An aluminium rail, 760 mm long and weighing about 4 kg, runs beside a robot's link arm and must be held near one end. The arm offers a flat pad with two M8 threads, at (0, 0) and (50, 0) mm, x along the arm. The rail's back lies parallel to the pad, 6 mm further out. Its two M8 threads are at (98.8, -178.3) and (158.7, -174.7), and its centre of mass is at (-191, -195). Between them is the elbow joint's round cover: its centre is at (220, -10), its radius 105 mm, and it stands 2 mm proud of the pad's plane. The arm swings in the plane of these coordinates, so gravity stays in that plane. Twenty a year, in a dusty, damp tunnel.

Pad and rail face the same way, 6 mm apart, so one flat 6 mm plate fills the gap with no bends. I laser-cut it from mild steel and powder-coat it.

Gravity always acts in the plate's own plane, where it is stiffest. The rail's 39 N, at most 0.29 m from the pad's middle, makes 11 N m. On two screws 50 mm apart that is about 230 N each, so the plate's strength isn't in question.

The elbow's cover gives the outline its slant. The plate lies at the same level as the cover, so its upper edge runs diagonally from the pad down to the rail and passes the cover with 8 mm to spare. The opposite side follows the same way down. Each screw has a 9 mm hole with its centre at least 20 mm from the edge, and the corners are rounded to 10 mm.

The part in build123d (millimetres):

```python
"""Rail bracket."""

import math
from functools import cache
from build123d import *

def circle(d, count, start=0.0, centre=(0, 0)):
    """Places on a bolt circle."""
    turns = [math.radians(start + 360 * k / count) for k in range(count)]
    return [(centre[0] + d / 2 * math.cos(t), centre[1] + d / 2 * math.sin(t)) for t in turns]


def polar(radius, angle, centre=(0, 0)):
    return circle(2 * radius, 1, angle, centre)[0]


CLEAR = {3: 3.4, 4: 4.5, 5: 5.5, 6: 6.6, 8: 9, 10: 11, 12: 13.5, 16: 17.5, 20: 22}
RAIL_SHEET = 6
RAIL_PAD_SCREWS = [(1070, 10), (1120, 10)]
RAIL_START = (500, -208)
RAIL_TILT = 3.4
RAIL_HOLES = (670, 730)
CUT = Mode.SUBTRACT


def outline(points, radius=0.0):
    """A face through corners (u, v) or (u, v, radius)."""
    corners, ends = [Vector(p[0], p[1]) for p in points], []
    for k, (p, here) in enumerate(zip(points, corners)):
        a, b = (corners[k - 1] - here).normalized(), (corners[(k + 1) % len(points)] - here).normalized()
        r, half = p[2] if len(p) > 2 else radius, math.radians(a.get_angle(b)) / 2
        ends.append((here + a * (r / math.tan(half)), here + (a + b).normalized() * (r / math.sin(half) - r), here + b * (r / math.tan(half))) if r else (here,))
    edges = []
    for here, after in zip(ends, ends[1:] + ends[:1]):
        if len(here) > 1:
            edges.append(Edge.make_three_point_arc(*here))
        if (after[0] - here[-1]).length > 1e-6:
            edges.append(Edge.make_line(here[-1], after[0]))
    return Face(Wire(edges))


RAIL_SCREWS = [polar(h, RAIL_TILT, RAIL_START) for h in RAIL_HOLES]


@cache
def make_rail_bracket():
    """Holds the hose rail off the link arm. The pad's first thread, the brief's (0, 0), is at (1070, 10) here; z = 0 lies on the pad."""
    (a, z), (b, _), (c, low), (d, lower) = *RAIL_PAD_SCREWS, *RAIL_SCREWS
    with BuildPart() as bracket:
        with BuildSketch():
            add(outline([(a - 22, z + 20), (b + 22, z + 20), (d + 20, lower + 10), (d + 20, lower - 22), (c - 20, low - 22), (c - 20, low + 80), (a - 22, z - 20)], 10))
            with Locations(*RAIL_PAD_SCREWS, *RAIL_SCREWS):
                Circle(CLEAR[8] / 2, mode=CUT)
        extrude(amount=RAIL_SHEET)
    return bracket.part


result = make_rail_bracket()
```
